We need the uprights for the stand of a welding robot. Two identical ones, facing each other across y = 0, form its column. Datum: the column's centre on the foot plate's upper face, z up.

A 390 mm square top plate rests on them, underside at z = 460.5. They are welded to both plates. The 160 mm hole in the middle of each plate must stay open, and so must the ends of four M16 threads in the top plate at x, y = ±150. Two closing plates, 150 wide and 6 thick, stand centred on y = 0 with their outer faces at x = ±121; each needs at least 15 mm of overlap on both uprights for its weld.

The column carries 1.7 kN of weight and peaks of 3,000 N m of tilt in any direction. Its top may lean 0.2 mrad at most. Indoor use, 4,000 pieces a year.

Strength hardly matters here; lean does. I use a steel channel, 260 wide, 90 deep and 9 thick, S235 because it has to be welded. With the backs of the pair 290 apart, the weaker direction has 72×10⁶ mm⁴. The lean is then 3,000 N m × 0.46 m / (210 GPa × 72×10⁻⁶ m⁴) = 0.09 mrad, and the stress only about 5 MPa.

The width follows from the closing plates: they lie inside the flanges, so 121 plus a 9 mm flange gives 130 to each side. That also leaves the M16 threads at 150 free. The flanges end 55 from the middle, so a 150 mm plate overlaps each by 20.

No rolled channel has this section: the usual one of 260 by 90 has flanges about 14 thick, which would run into the closing plates at 121. So it is bent from 9 mm plate in long lengths, and it needs no holes. The sharp corners as drawn can't be bent: before it is made, they must become radii of 16 inside and 25 outside. That leaves 67×10⁶ mm⁴ in the weaker direction, a lean of 0.10 mrad and a stress of about 6 MPa, which still does. The flanges stay flat to 120 from the middle, well past the closing plates' edges at 75. It is sawn square to 460.5, and that cut is its only machining. Paint comes after welding.

The part in FreeCAD (millimetres):

```python
"""Column channel.

The origin is the middle of its back, at the lower end, and the flanges point to +y.
In the column it stands at y = -145; the other one is the same, turned by 180 degrees about the column's axis.
"""

import FreeCAD as App
import Part
from FreeCAD import Vector

PEDESTAL_H = 500
PLATE_T = 20
CHANNEL_W = 260
CHANNEL_H = 90
CHANNEL_WALL = 9
TOP_PLATE_T = PLATE_T - 0.5  # ground flat after welding
COLUMN_H = PEDESTAL_H - PLATE_T - TOP_PLATE_T

outer = Part.makeBox(CHANNEL_W, CHANNEL_H, COLUMN_H, Vector(-CHANNEL_W / 2, 0, 0))
inner = Part.makeBox(
    CHANNEL_W - 2 * CHANNEL_WALL,
    CHANNEL_H,
    COLUMN_H,
    Vector(-CHANNEL_W / 2 + CHANNEL_WALL, CHANNEL_WALL, 0),
)
channel = outer.cut(inner)

result = channel
Part.show(result)
```
